An optical data link looks out of a robot's side through a clear pane. Below the opening the body is covered by a 2 mm thick strip; above and beside it the body is bare. This part fills that step, so that the pane lies flat.

Heights are above the floor, widths from the opening's centre.
- Opening: 47 mm either side, from 80 mm up to 184 mm, its corners rounded to 4 mm. It must stay clear.
- The strip's upper edge is at 80 mm.
- Pane: 62 mm either side, from 58 to 199 mm.
- Screws for the pane pass at 55 mm either side, at 68 and 186 mm; M4 threads lie in the body behind them.
- A row of screw heads begins at 202 mm.
- Indoors; 100 a year.

The step is 2 mm, so the part is 2 mm sheet: thinner or thicker, and the pane would be bent by its screws. It is a flat laser-cut piece of DC01, powder-coated.

Its shape is an arch open at the bottom, because the strip already supports the pane there. The legs end at 80.5 mm, half a millimetre above the strip, so the two never ride on each other. The outline follows the pane to 62 mm and 199 mm, which makes one common edge and stays below the screw heads. Each leg is 15 mm wide.

The arch's two inner corners are rounded to 4 mm, like the opening, and so leave it clear. A radius of 8 mm would cover up to 1.7 mm of the opening's corners, measured diagonally.

Two 4.5 mm holes at the top take the pane's upper screws. The legs need none of their own: the pane presses them against the body.

The model, in CadQuery:

```python
"""Link frame. As thick as the strip below the opening (SKIRT in the names), so that the pane lies flat on both."""

import cadquery as cq

SHEET = 2
CLEAR = {3: 3.4, 4: 4.5, 5: 5.5, 6: 6.6, 8: 9, 10: 11}  # ISO 273 clearance holes
ENDS = (-1, 1)  # left and right of the opening
SKIRT_TOP = 80
LINK = (-212, 94, 184)
LINK_RIM = 15
LINK_SCREW_Z = (68, 186)


def plate(width, low, high, r):
    """A sheet from low to high in y, its two upper corners rounded."""
    return (
        cq.Workplane("XY", origin=(0, low, 0))
        .box(width, high - low, SHEET, centered=(True, False, False))
        .edges("|Z and >Y")
        .fillet(r)
    )


LINK_SCREWS = [(e * (LINK[1] / 2 + 8), z) for e in ENDS for z in LINK_SCREW_Z]

_, w, top = LINK
x, high = w / 2 + LINK_RIM, top + LINK_RIM

opening = plate(w, SKIRT_TOP + 0.5, top, 4)
screw_holes = (
    cq.Workplane("XY")
    .pushPoints([(u, z) for u, z in LINK_SCREWS if z > SKIRT_TOP])
    .circle(CLEAR[4] / 2)
    .extrude(SHEET)
)

result = plate(2 * x, SKIRT_TOP + 0.5, high, 5).cut(opening).cut(screw_holes)
```
